The table unit of a hand trainer is worked by touch, and one cover closes its top over the keys, lamps and digits.

- It lies in a recess of the case: 197 x 133 mm at its widest, 2 mm deep, with corners of 11.5 mm radius. The long sides bow out by about 3.5 mm, the short ones by about 1.6. The recess narrows by 0.04 mm a side toward its floor.
- Its face should be flush with the case, with nothing to catch dirt when wiped.
- Under it are fourteen touch pads in 12 mm windows, lamp slots 7 x 3 mm and four digit windows 22 x 16 mm. All lie within 75 mm of the middle sideways, and from 27 mm below to 38 mm above it.
- Fingers are sensed through it. Lit lamps and digits must show; unlit ones should not.
- Between the windows, the recess floor supports it, and double-sided tape holds it there. The touch pads are of foam, 10 mm high and squeezed to 7, and push up against it.
- Needed: 20,000 a year.

The cover has to pass light and a finger's capacitance but hide what lies unlit, so it is a plain sheet of smoked polycarbonate. No holes are needed: the keys sense through the sheet, and an unbroken face wipes clean.

It is 2 mm thick, which alone fills a recess of 2 mm: on a tape of 0.1 mm its face would stand 0.1 mm proud, not flush. So the case's designer is asked to deepen the recess by 0.1 mm, to 2.1 mm. Sheet and tape then fill it flush, and the sheet's underside stays at the height that squeezes the touch pads to 7 mm. The floor backs it between the windows, the widest of which spans 22 mm, so it needs no ribs.

The outline follows the recess 0.4 mm inside it all round: 196.2 x 132.2 mm, with 11.1 mm corners and the same bowed sides. At the recess floor about 0.36 mm of play remains, enough to drop the sheet in by hand.

A flat outline with no pockets or bends suits a steel-rule die, which cuts each panel in one stroke. A moulded panel would need a large polished tool and gain no shape that is wanted here.

CAD program (FreeCAD, mm):

```python
"""Top panel."""

import math
import FreeCAD as App
import Part
from FreeCAD import Vector

CASE_PLAN = (212, 148, 4, 2, 19)  # the case at its seam: width, depth, bow of the long and of the short sides, corner radius
PANEL_T, PANEL_INSET, PANEL_PLAY = 2, 7.5, 0.4  # it lies on 0.1 of tape, and needs a recess 2.1 deep


def cushion(plan, inset=0):
    """A rectangle with bowed sides and round corners."""
    wide, deep, bow_long, bow_short, corner = plan
    long_r, short_r = wide**2 / (8 * bow_long), deep**2 / (8 * bow_short)
    long_centre = Vector(0, deep / 2 - long_r, 0)
    short_centre = Vector(wide / 2 - short_r, 0, 0)

    # the corner's centre lies one corner radius inside both bowed sides
    to_long, to_short = long_r - corner, short_r - corner
    between = short_centre - long_centre
    gap = between.Length
    along = (to_long**2 - to_short**2 + gap**2) / (2 * gap)
    across = math.sqrt(to_long**2 - along**2)
    between.normalize()
    corner_centre = long_centre + between * along + Vector(between.y, -between.x, 0) * across

    # the corner's arc, from the short side to the long side
    long_way = (corner_centre - long_centre).normalize()
    short_way = (corner_centre - short_centre).normalize()
    middle_way = (long_way + short_way).normalize()
    arc = [corner_centre + way * (corner - inset) for way in (short_way, middle_way, long_way)]

    # ends and middles of all arcs, counterclockwise from the middle of the right side
    half = [Vector(wide / 2 - inset, 0, 0)] + arc
    half += [Vector(0, deep / 2 - inset, 0)] + [Vector(-p.x, p.y, 0) for p in reversed(arc)]
    points = half + [p * -1 for p in half]
    edges = [Part.Arc(points[i - 2], points[i - 1], points[i]).toShape() for i in range(1, len(points), 2)]
    return Part.Face(Part.Wire(edges))


def panel_outline():
    return cushion(CASE_PLAN, PANEL_INSET + PANEL_PLAY)


result = panel_outline().extrude(Vector(0, 0, PANEL_T))
Part.show(result)
```
